The housing holds a ball screw's fixed end and its motor in a vacuum stage, −30 to +70 °C. X runs from the motor face, Y from the screw's axis, which lies 27.5 above the base.
- Base: M5 threads at X17 and X50, Y±22.5; 4 mm dowels standing 5 proud at (7,−24), (51,12); a lead-channel vent at (33,−15) that must reach open air.
- 440C bearing pair, 22 outside, X41–55, taking 850 N either way.
- Bearing retainer at X58: M3 on 30 wide x 15 high, spigot 22.
- Motor plate at X0: spigot 28 x 2.5, M3 on 51 x 26.
- Coupling, 19 diameter, X1.5–28.5. Clamp screws: X24.5, from above; X5.5, from +Y, 6 below the axis.
- Locknut, X29.5–36, set screw from above.
- Room: 60 wide, 49 high.
- 200 a year.

Two bores on one axis and access to what turns between them shape this block. It is milled from 420 stainless, which expands like the 440C bearings, so their seat keeps its fit.

It is 58 x 60 x 47 mm. A window 29 x 33, open at the top, gives keys a way to the coupling and locknut; its 4.2 mm corners suit a cutter that reaches the floor. The bearing seat is 17 deep and ends at a shoulder bored 19. Only 2 mm of wall stands behind that shoulder, but 850 N over π × 22 × 2 mm² is 6 MPa in shear. The 28 register is bored 11 deep, 1 past the window's wall, so no fin stays at the round corners.

A 5.5 mm hole in the +Y side reaches the motor-side clamp. The M5 heads seat 33 up, clear of the window. The lead channel's riser leaves through a 2 mm hole in the −Y side.

The model, in build123d:

```python
"""Housing."""

from math import radians, tan
from build123d import *

PITCH = {2: 0.4, 2.5: 0.45, 3: 0.5, 4: 0.7, 5: 0.8}
CLEAR = {2.5: 2.9, 3: 3.4, 4: 4.5, 5: 5.5}
DRILL_POINT = 140
EDGE = 0.3  # chamfer on edges that a hand meets, and at the mouths of the seats and dowel holes
LEAD_IN = 0.5  # lead_in's default, which no mouth here uses
DOWEL_SLIP = 4.02
DOWEL_DEPTH = 6
DOWEL_DRILL, DOWEL_DRILL_DEPTH = 3.8, 7
WIDTH = 60
BASE_T = 10
AXIS_H = 27.5  # screw above the base's top
AXIS_Z = BASE_T + AXIS_H
CHANNEL_Y = -15
HOUSING_L, HOUSING_H = 58, 47
HOLD_X, HOLD_Y, HOLD_CBORE = (17, 50), 22.5, 9.5
WINDOW_X, WINDOW_W, WINDOW_R = (10, 39), 33, 4.2  # the corners suit a cutter that reaches the floor
HOLD_SEAT, WINDOW_FLOOR = 33, 15.5
DOWEL_POINTS = [(7, -24), (51, 12)]
REGISTER_D, SHOULDER_BORE = 28, 19  # seat of the motor plate's spigot; bore of the bearings' shoulder
REGISTER_L = WINDOW_X[0] + 1  # runs on into the window, so that no fin stands at its round corners
ACCESS_D = CLEAR[5]  # way in from the back to the clamp screw on the motor's shaft
VENT_X, VENT_Z, VENT_D = 33, 9.5, 2
RISER_D, RISER_H = CLEAR[4], 12  # joins the lead channel to that vent
M3_DEPTH = 7.5  # blind M3 threads
PLATE_HOLES = (51, 26)
FIXED_BEARING = (8, 22, 7, 3.97, 8)  # 708A angular contact
BEARING_SEAT_L = 17
BEARING_X = HOUSING_L - BEARING_SEAT_L
RETAINER_HOLES = (30, 15)
COLLAR_L = 5
LOCKNUT_L = 6.5
LOCKNUT_X = BEARING_X - COLLAR_L - LOCKNUT_L
STUB_X = LOCKNUT_X - 1  # shoulder that the coupling stops on
COUPLING_L = 27
HUB_L = 8
CLAMP_Y = 6
HOLD_POINTS = [(x, s * HOLD_Y) for x in HOLD_X for s in (-1, 1)]
RISER_POINT = (VENT_X, CHANNEL_Y)


def corners(a, b):
    return [(i * a / 2, j * b / 2) for i, j in ((-1, -1), (1, -1), (1, 1), (-1, 1))]


RETAINER_POINTS = corners(*RETAINER_HOLES)
PLATE_POINTS = corners(*PLATE_HOLES)
MOTOR_CLAMP_X = STUB_X - COUPLING_L + HUB_L / 2
UP = (Align.CENTER, Align.CENTER, Align.MIN)
DOWN = (Align.CENTER, Align.CENTER, Align.MAX)


def facing_far(x, z=AXIS_Z, y=0):
    """A face across the screw that looks away from the motor."""
    return Plane((x, y, z), x_dir=(0, 1, 0), z_dir=(1, 0, 0))


def facing_motor(x, z=AXIS_Z, y=0):
    return Plane((x, y, z), x_dir=(0, -1, 0), z_dir=(-1, 0, 0))


def facing_front(x, y, z):
    """A face that looks toward the front, -Y."""
    return Plane((x, y, z), x_dir=(1, 0, 0), z_dir=(0, -1, 0))


def facing_back(x, y, z):
    return Plane((x, y, z), x_dir=(-1, 0, 0), z_dir=(0, 1, 0))


def facing_down(x, y, z):
    return Plane((x, y, z), x_dir=(1, 0, 0), z_dir=(0, 0, -1))


def lead_in(d, size=LEAD_IN):
    """The cone that chamfers the mouth of a hole of diameter d."""
    return Solid.make_cone(d / 2 - size, d / 2 + size, 2 * size, Plane.XY.offset(-2 * size))


def pilot_depth(size, thread):
    """A blind tapped hole is drilled three pitches past its thread."""
    return thread + 3 * PITCH[size]


def blind_hole(d, depth, drill, drill_depth):
    """A tapped or reamed hole, and below it the end of the hole that was drilled first."""
    r = drill / 2
    outline = [(0, 0), (d / 2, 0), (d / 2, -depth), (r, -depth), (r, -drill_depth), (0, -drill_depth - r / tan(radians(DRILL_POINT / 2)))]
    return Solid.revolve(Face(Wire.make_polygon([(x, 0, z) for x, z in outline])), 360, Axis.Z)


def blind_thread(size, thread):
    return blind_hole(size, thread, size - PITCH[size], pilot_depth(size, thread))


with BuildPart() as housing:
    with BuildSketch():
        Rectangle(HOUSING_L, WIDTH, align=(Align.MIN, Align.CENTER))
    extrude(amount=HOUSING_H)
    chamfer(housing.edges().group_by(Axis.Z)[-1].sort_by(Axis.X)[1:], EDGE)
    # Coupling window and hold-down screws
    with BuildSketch(Plane.XY.offset(WINDOW_FLOOR)):
        with Locations((sum(WINDOW_X) / 2, 0)):
            RectangleRounded(WINDOW_X[1] - WINDOW_X[0], WINDOW_W, WINDOW_R)
    extrude(amount=HOUSING_H, mode=Mode.SUBTRACT)
    with Locations(*[(x, y, HOUSING_H) for x, y in HOLD_POINTS]):
        CounterBoreHole(CLEAR[5] / 2, HOLD_CBORE / 2, HOUSING_H - HOLD_SEAT)
    # Seat of the 708A bearing pair, H7, and the retainer's threads
    with Locations(facing_far(HOUSING_L, AXIS_H)):
        Cylinder(FIXED_BEARING[1] / 2, BEARING_SEAT_L, align=DOWN, mode=Mode.SUBTRACT)
        Cylinder(SHOULDER_BORE / 2, HOUSING_L, align=DOWN, mode=Mode.SUBTRACT)
        add(lead_in(FIXED_BEARING[1], EDGE), mode=Mode.SUBTRACT)
        with Locations(*RETAINER_POINTS):
            add(blind_thread(3, M3_DEPTH), mode=Mode.SUBTRACT)
    # Register of the motor plate, H7, and its threads
    with Locations(facing_motor(0, AXIS_H)):
        Cylinder(REGISTER_D / 2, REGISTER_L, align=DOWN, mode=Mode.SUBTRACT)
        add(lead_in(REGISTER_D, EDGE), mode=Mode.SUBTRACT)
        with Locations(*PLATE_POINTS):
            add(blind_thread(3, M3_DEPTH), mode=Mode.SUBTRACT)
    with Locations(facing_back(MOTOR_CLAMP_X, WIDTH / 2, AXIS_H - CLAMP_Y)):
        Cylinder(ACCESS_D / 2, WIDTH / 2, align=DOWN, mode=Mode.SUBTRACT)
    # Underside: dowel holes, and the riser that vents the lead channel through the front
    with Locations(*[facing_down(x, y, 0) for x, y in DOWEL_POINTS]):
        add(blind_hole(DOWEL_SLIP, DOWEL_DEPTH, DOWEL_DRILL, DOWEL_DRILL_DEPTH), mode=Mode.SUBTRACT)
        add(lead_in(DOWEL_SLIP, EDGE), mode=Mode.SUBTRACT)
    with Locations(RISER_POINT):
        Cylinder(RISER_D / 2, RISER_H, align=UP, mode=Mode.SUBTRACT)
    with Locations(facing_front(VENT_X, -WIDTH / 2, VENT_Z)):
        Cylinder(VENT_D / 2, WIDTH / 2 + CHANNEL_Y, align=DOWN, mode=Mode.SUBTRACT)

result = housing.part
```
